A worm reducer turns the chuck of a welding machine through this pinion. The reducer's hollow shaft has a 25 mm bore, is 108 mm long and takes an 8 x 7 x 56 key at its middle. From the shaft's end face, the driven ring gear lies at 7 to 32 mm; it has 100 teeth of module 4, and its axis is 240 mm away. A 45 mm washer and an M10 screw hold the pinion from the reducer's far end. The chuck needs 650 N·m, 900 N·m at peak, at up to 1.2 turns a minute. The yearly number is 60.

The 240 mm centre distance leaves 20 teeth. The pinion then carries a fifth of the chuck's torque, 180 N·m at peak, and each tooth 4.5 kN. Over the gear's 25 mm face that is roughly 140 MPa at the root, which 42CrMo4 bears without hardening.

Pinion and shaft are one piece, because a separate pinion would need a second key. The teeth run from 5 to 35 mm, so they overlap the gear at both faces. Below them a 35 mm shoulder bears on the hollow shaft. The overhang is short: the tooth force bends the 25 mm shaft to about 60 MPa at the bore's mouth. The key sees about 100 MPa.

The shaft ends 0.2 mm inside the reducer, so the washer pulls on the hollow shaft. It is turned between chuck and tailstock, milled for the key and hobbed.

CAD program (CadQuery, mm):

```python
"""Chuck pinion."""

import math
import cadquery as cq

PITCH = {3: 0.5, 4: 0.7, 5: 0.8, 6: 1, 8: 1.25, 10: 1.5, 12: 1.75, 16: 2, 20: 2.5}

PINION_PLAY = 0.02
END_GAP = 0.2
MODULE = 4
RING_PINION_TEETH = 20
BACKLASH = 0.15
WORM = {63: dict(width=108, bore=25, key=(8, 7), key_length=56),
        110: dict(width=155, bore=42, key=(12, 8), key_length=125)}


def tap(z, m, depth):
    """Blind threads; the core hole goes three pitches deeper."""
    core = round(m - PITCH[m] + 0.001, 1)
    thread = cq.Workplane("XY", origin=(0, 0, z)).circle(m / 2).extrude(depth)
    return thread.union(cq.Workplane("XY", origin=(0, 0, z)).circle(core / 2).extrude(depth + 3 * PITCH[m]))


def teeth(module, count, z):
    """An involute spur wheel of 20 degrees with a tooth on +X."""
    pitch, pressure = module * count / 2, math.radians(20)
    base, tip, root = pitch * math.cos(pressure), pitch + module, pitch - 1.25 * module
    low, step, blend = base, 2 * math.pi / count, 0.45 * module

    def involute(a):
        return math.tan(a) - a

    def half(r):
        return (math.pi * module / 2 - BACKLASH) / (2 * pitch) + involute(pressure) - involute(math.acos(min(base / r, 1)))

    def at(r, a):
        return (r * math.cos(a), r * math.sin(a))

    def flank(a, side, up, out):
        return at(root + up * blend, a + side * (half(low) + out * blend / root))

    foot = half(low) + 0.78 * blend / root
    middle = (low + tip) / 2
    wheel = cq.Workplane("XY", origin=(0, 0, z[0])).moveTo(*at(root, -foot))
    for a in (k * step for k in range(count)):
        wheel = (
            wheel
            .threePointArc(flank(a, -1, 0.33, 0.27), flank(a, -1, 1, 0))
            .lineTo(*at(low, a - half(low)))
            .threePointArc(at(middle, a - half(middle)), at(tip, a - half(tip)))
            .threePointArc(at(tip, a), at(tip, a + half(tip)))
            .threePointArc(at(middle, a + half(middle)), at(low, a + half(low)))
            .lineTo(*flank(a, 1, 1, 0))
            .threePointArc(flank(a, 1, 0.33, 0.27), flank(a, 1, 0, 0.78))
            .threePointArc(at(root, a + step / 2), at(root, a + step - foot))
        )
    return wheel.close().extrude(z[1] - z[0])


def keyseat(d, key, length, z):
    """A DIN 6885 seat on the +X side of a shaft."""
    floor = d / 2 + key_top(key) - key[1]
    return cq.Workplane("YZ", origin=(floor, 0, z)).slot2D(length, key[0], 90).extrude(d - floor)


def key_top(key):
    return {5: 2, 6: 2.5, 8: 3, 12: 3}[key[0]]


RING_PINION_Z = (5, 35)


def pinion_shaft(size, count, z):
    """Its shoulder bears on the worm reducer's hollow shaft, which lies below z = 0."""
    w = WORM[size]
    d, end = w["bore"] - PINION_PLAY, END_GAP - w["width"]
    return (
        cq.Workplane("XY", origin=(0, 0, end))
        .circle(d / 2).extrude(-end)
        .faces("<Z").edges().chamfer(1)
        .union(cq.Workplane("XY").circle(w["bore"] / 2 + 5).extrude(z[0]))
        .union(teeth(MODULE, count, z))
        .cut(keyseat(w["bore"], w["key"], w["key_length"], -w["width"] / 2))
        .cut(tap(end, 10, 23))
    )


result = pinion_shaft(63, RING_PINION_TEETH, RING_PINION_Z)
```
